Each finger of an air gripper is fixed to one shaft and slides on a second, which stops it turning. Datum: the fixed shaft's axis, at the gripping face.
- Fixed shaft: held by a hard sleeve with a flange 20 x 2 mm, flush with the gripping face, and a barrel 13.97 mm in diameter reaching 7.5 mm deep. A washer of 18 mm and an M8 nut, 13 mm across flats, pull from behind with 10 kN. Washer and nut are 9.3 mm high together, and the nut's outer end is 17.3 mm from the face.
- Sliding shaft: 34 mm away, in a bush 10 x 12 x 8.
- Jaws: M4 pairs 21 mm apart, one 13.5 mm beyond the fixed shaft, the other 47.5 mm away past the sliding shaft.
- Load: 240 N along the shafts, 91.5 mm from the fixed one.
- Room: 40 mm thick, 79 mm high. The nut may not stand out.
- 400 a year.

240 N at 91.5 mm puts 22 N m into the block where it is weakest, beside the nut. Counting only the 14.8 mm of full thickness left there, 14.8 x 17.5²/6 = 755 mm³ gives 29 MPa, so 6061-T6 is ample and keeps the moving mass down.

The block is 69 x 35 x 17.5 mm, milled from bar. Both shaft holes are bored in the same set-up because their spacing decides whether the finger slides freely. Hard anodising protects the outside.

At the fixed shaft the sleeve's flange lies in a 2 mm recess and the nut in a 20 mm pocket 9.5 mm deep, which puts the nut 0.2 mm below the surface. Between them 6 mm of metal takes the clamp load.

The bush sits at the gripping face. Behind it the hole narrows to 10.6 mm, which stops the bush and still clears the shaft. The M4 holes go right through, so jaw screws can go in from either side.

CAD program (CadQuery, mm):

```python
"""Finger. The gripping face is z = 0. Its own shaft is nutted at -x; the other shaft slides through at +x."""

import cadquery as cq

BODY_T = 35
BODY_H = 69
ROD_PITCH = 34
EDGE = 0.3  # edge break
M4 = (4, 0.7, 3.3)
FLANGE_PLAY = 0.2
BUSH_D, BUSH_L = 12, 8  # drawn as fitted: a wrapped bush is sold oversize for its H7 seat
ROD_WAY_D = 10.6
FINGER_T = 17.5
JAW_PITCH = (61, 21)  # M4 for the attachments
BARREL_D, RIM_D, RIM_T = 14, 20, 2  # the taper sleeve and its flange
NUT_SEAT_D, NUT_SEAT_DEPTH = 20, 9.5


def hole(*steps):
    """The room of a hole that runs down from z = 0 in steps of (diameter, depth), with a chamfered mouth."""
    outline, top = [(0, 0), (steps[0][0] / 2 + EDGE, 0)], EDGE
    for d, depth in steps:
        outline += [(d / 2, -top), (d / 2, -depth)]
        top = depth
    outline.append((0, -top))
    return cq.Workplane("XZ").polyline(outline).close().revolve(360, (0, 0, 0), (0, 1, 0))


finger = (
    cq.Workplane("XY", origin=(0, 0, -FINGER_T))
    .box(BODY_H, BODY_T, FINGER_T, centered=(True, True, False))
    .edges()
    .chamfer(EDGE)
    .cut(hole((RIM_D + FLANGE_PLAY, RIM_T)).translate((-ROD_PITCH / 2, 0, 0)))
    .cut(hole((BARREL_D, FINGER_T)).translate((-ROD_PITCH / 2, 0, -RIM_T)))
    .cut(
        hole((NUT_SEAT_D, NUT_SEAT_DEPTH))
        .rotate((0, 0, 0), (1, 0, 0), 180)
        .translate((-ROD_PITCH / 2, 0, -FINGER_T))
    )
    .cut(hole((BUSH_D, BUSH_L), (ROD_WAY_D, FINGER_T)).translate((ROD_PITCH / 2, 0, 0)))
    .faces(">Z")
    .workplane(origin=(0, 0, 0))
    .rarray(*JAW_PITCH, 2, 2)
    .hole(M4[0])
)

result = finger
```
